- Cushions the thumb web against the hard hook of a hand orthosis.
- Datum: the hook's axis, which runs along the hand. Angles start at the little-finger side and turn over the back of the hand to the thumb side; x is measured back from the knuckle end of the room for the liner. Ahead of it the hook goes on bare for 3 to 5 mm, mostly as a front plate that comes off.
- Hook: hollow of radius 15.3 mm from 96° to 280°, free to line over x 0 to 9.7.
- Behind it a saddle goes on at the same radius. Its lower edge climbs from 122° at x 12 to 103° at x 22. Past that edge its underside runs on flat towards the thumb side.
- The skin needs a hollow of 13 mm radius or more.
- Press on the web: 7 N in use, 14 N at most.
- Sweat, all-day wear, replaceable by a therapist. 100 a year.

Between a hook of 15.3 mm and skin that needs 13 mm there is room for 2 mm of padding. Self-adhesive foam of that thickness leaves a radius of 13.3 mm. It is cut flat and rolled into the hook, so a worn liner peels out and a new one goes in.

The main strip is 9.7 mm wide and covers 177 degrees, from 103° to the hook's end at 280°. Over the hollow's width of 26.6 mm, 7 N presses with about 7 / (9.7 × 26.6) = 0.027 MPa. The greatest press, 14 N, gives twice that, 0.054 MPa. So the foam has to be a closed-cell one, which soaks up no sweat, and one that takes at least 0.06 MPa to squash to half its thickness.

A wing runs back to 21.7 mm over the first 19 degrees. It is cut square while the saddle's edge slopes, so the foam laps past that edge, by 5 mm at the rear end, and the skin meets foam there. The model shows this lap hanging free, with its adhesive bare; in fitting it must be pressed up on to the saddle's flat underside. Strip and wing are one piece, without a seam in the web.

The model, in build123d:

```python
"""Web liner. Foam in the hook, with a wing over the saddle; origin on the hook's axis, z towards the knuckles.

The brief's x 0 lies at z = -2.3 and its x runs towards -z; its angle of 103° lies on the program's x axis.
"""

from build123d import *

WEB_R = 15.3
HOOK_END = -80
HOOK_BACK = -12
FRONT_X = -2.3
PAD_T = 2
LINER_START, LINER_WING = 103, (-24, 19)  # the liner's first angle, as the brief counts it; the wing's rear end in z, and its degrees from that first angle

with BuildPart() as p:
    for rear, arc in ((HOOK_BACK, 360 + HOOK_END - LINER_START), LINER_WING):
        with BuildSketch(Plane.XZ):
            with Locations((WEB_R, FRONT_X)):
                Rectangle(PAD_T, FRONT_X - rear, align=Align.MAX)
        revolve(revolution_arc=arc)

result = p.part
```
